Folding propeller blade for a heavy-lift drone; two make a propeller that turns clockwise seen from above.

- Datum: the blade's pivot, 20 mm from the shaft.
- Pivot: a 5 mm bolt in a flanged bush, 7 mm outside, 4 mm deep below its 1 mm flange.
- The hub's plates are 6 mm apart, flange included. They are 20 mm wide and end 9 mm outboard of the pivot.
- A flat post between them stands 10.02 mm from the pivot, toward the shaft. The blade folds 90° either way and stops against it.
- The next rotor's shaft is 652 mm away.
- Each pair lifts 30 N in hover and 55 N at most. The motor gives 1.0 N m steadily, 2.0 N m at peak, up to 6,000 rpm.
- Rain, grit, -20 to 40 °C. No carbon lay-up is available.
- 1,600 a year.

Low hover power wants a large disc, so the tip lies 255 mm from the pivot. That makes a 550 mm propeller and leaves 102 mm between neighbouring discs.

Without carbon, I mould the blade in 30% glass-filled nylon. The chord is widest, 49 mm, at 70 mm from the pivot. Pitch falls from 20° at 50 mm to 8.3° at the tip. Outboard the edges stay 0.8 mm thick so that the filled nylon reaches them. I estimate 55 N a pair at 5,400 rpm for 1.3 N m; a thrust stand must confirm it.

At that speed a blade of about 27 g, centred 117 mm from the shaft, pulls with roughly 1,000 N. Beside the bush hole the root has (19 - 7.1) x 4.4 = 52 mm², so it sees 19 MPa before the hole's own stress peak.

The root stays flat for 11 mm, past the ends and sides of the hub's plates, and only then begins to twist. Its 20 mm neck rests against the post when folded.

The model, in CadQuery:

```python
"""Clockwise blade."""

import math
import cadquery as cq

BUSH_OD = 7
PROP_D = 550
BLADE_PIVOT = 20
ROOT_T = 4.4
ROOT_R = 9.5
NECK_W = 20
NECK_X = 11
BLADE_ROWS = [  # from the pivot: x, leading and trailing edge, thickness, edge land, pitch angle
    (NECK_X, NECK_W / 2, -NECK_W / 2, ROOT_T, ROOT_T, 0), (21, 10, -11.5, 4.4, 3, 6), (35, 11.5, -19, 4.1, 1.2, 16), (50, 14, -27, 3.8, 0.9, 20),
    (70, 16, -30, 3.5, 0.85, 19.5), (100, 16, -28.5, 3.1, 0.8, 16.3), (140, 14.5, -24.5, 2.5, 0.8, 13.2), (180, 12, -19.5, 2.1, 0.8, 11),
    (215, 9, -15, 1.7, 0.8, 9.6), (240, 5.5, -12, 1.4, 0.8, 8.8), (PROP_D / 2 - BLADE_PIVOT, -1, -9, 1.1, 0.8, 8.3)]


def tan(degrees):
    return math.tan(math.radians(degrees))


def chord_ends(row, hand):
    """Leading and trailing edge of a blade's section. hand 1 turns anticlockwise, seen from above."""
    x, lead, trail, _, _, pitch = row
    return [cq.Vector(x, hand * y, y * tan(pitch)) for y in (lead, trail)]


def aerofoil(row, hand):
    (lead, trail), (_, _, _, thick, land, _) = chord_ends(row, hand), row
    stations = (0, 0.04, 0.12, 0.3, 0.5, 0.75, 1)
    heights = (0, 0.45, 0.78, 1, 0.88, 0.52, 0)
    skins = [[lead + (trail - lead) * s + cq.Vector(0, 0, side * (land / 2 + share * (thick - land) * h)) for s, h in zip(stations, heights)] for side, share in ((1, 0.85), (-1, 0.15))]
    upper, lower = (cq.Edge.makeSpline(points, parameters=[s ** 0.75 for s in stations]) for points in skins)
    return cq.Wire.assembleEdges([upper, cq.Edge.makeLine(skins[0][-1], skins[1][-1]), lower, cq.Edge.makeLine(skins[1][0], skins[0][0])])


hand = -1

blade = cq.Solid.makeLoft([aerofoil(row, hand) for row in BLADE_ROWS])

root = (
    cq.Workplane("XY")
    .moveTo(0, -ROOT_R)
    .lineTo(3, -NECK_W / 2)
    .lineTo(NECK_X, -NECK_W / 2)
    .lineTo(NECK_X, NECK_W / 2)
    .lineTo(3, NECK_W / 2)
    .lineTo(0, ROOT_R)
    .threePointArc((-ROOT_R, 0), (0, -ROOT_R))
    .close()
    .moveTo(0, 0)
    .circle(BUSH_OD / 2 + 0.05)  # a flanged bush spreads the pull, 1,000 N at full thrust
    .extrude(ROOT_T / 2, both=True)
)

result = root.union(cq.Workplane(obj=blade))
```
